- Softens the last contact between an air cylinder's piston and its end cover.
- Sits on the piston's flat face, the datum, round a 24 mm boss. At the boss's root is a groove 22.6 across and 2 wide to hold it.
- The cover's contact rim is a flat ring from 29.4 to 35.5 across. It must meet the bumper 2 mm above the datum, as this sets the stroke.
- On restart, air comes from inside the rim and must reach the piston's outer area while the bumper still touches.
- Load: up to 1,960 N, from air at 8 bar and a hanging 40 kg.
- Filtered air, greased bore, -10 to 60 °C.
- 12,000 a year; pushed on by hand.

It has to stretch over the boss, take repeated blows and let air through, so I mould it in TPU. The ring is 22.6 inside, 35 outside and 2 thick. Going over the 24 mm boss stretches it by 6%, and then it snaps into the groove without glue.

The outside stays just within the cover's rim. Four radial grooves, 3 wide and 0.6 deep, cross the face that meets the cover, so air gets out to the whole piston at restart. They leave about 250 mm² in contact, which makes 1,960 / 250 = 7.8 MPa at full force.

The back is flat and serves as the parting face of the mould. The wall is even apart from the grooves.

CAD program (FreeCAD, mm):

```python
"""Bumper."""

import FreeCAD as App
import Part
from FreeCAD import Vector

BORE = 50
BUMPER_D, BUMPER_BORE, BUMPER_T = 35, 22.6, 2

bumper = Part.makeCylinder(BUMPER_D / 2, BUMPER_T)
bumper = bumper.cut(Part.makeCylinder(BUMPER_BORE / 2, BUMPER_T))

groove = Part.makeBox(BORE, 3, 0.6, Vector(-BORE / 2, -3 / 2, BUMPER_T - 0.6))
for angle in (45, -45):  # grooves let air reach the whole piston
    bumper = bumper.cut(groove.rotated(Vector(0, 0, 0), Vector(0, 0, 1), angle))

result = bumper
Part.show(result)
```
